A track chain is closed, and later opened, at two joints. Each needs a pin that a fitter can find under dirt and press in or out on site; 800 a year.

From the chain's middle, the same on both sides: the pin turns in a bushing with a 22.5 mm bore, 81 mm long. The inner links grip that bushing from 20 to 39 mm out. Spacers and seals follow. The outer links' eyes have 22 mm holes from 47 to 64 mm, in which the pin must sit tight without other help. Frame parts pass 75 mm out.

The chain pulls with up to 42 kN, half on each side. The joint works in grease but may run dry when neglected.

Bending governs this pin. Half the pull, 21 kN, acts over the 26 mm between the middles of inner and outer link: 0.55 kNm on a 22 mm bar, about 530 MPa. Mild steel would bend. I take 42CrMo4, turned, hardened and ground, which also resists wear in the bushing, where the pressure is 24 MPa.

The diameter is 22.09 mm, so the outer eyes grip it with 0.09 mm of interference and no clip is needed. At 130 mm long it stands 1 mm out of each eye, enough for a press to bear on. Both ends taper by 1 mm a side over 2 mm, to start straight in the hole.

A drilled cone in each end, 10 mm wide and 5 deep, marks it. A fitter can feel that from either side even when the paint has gone.

The part in CadQuery (millimetres):

```python
"""Master pin."""

import cadquery as cq

PIN_D = 22
PIN_L = 130
PRESS = 0.09
MARK_D = 10

r = (PIN_D + PRESS) / 2

result = (
    cq.Workplane("XZ")
    .polyline([
        (0, PIN_L / 2 - MARK_D / 2),  # the drill marks by which it is found
        (MARK_D / 2, PIN_L / 2),
        (r - 1, PIN_L / 2),
        (r, PIN_L / 2 - 2),
        (r, 2 - PIN_L / 2),
        (r - 1, -PIN_L / 2),
        (MARK_D / 2, -PIN_L / 2),
        (0, MARK_D / 2 - PIN_L / 2),
    ])
    .close()
    .revolve(360, (0, 0, 0), (0, 1, 0))
)
```
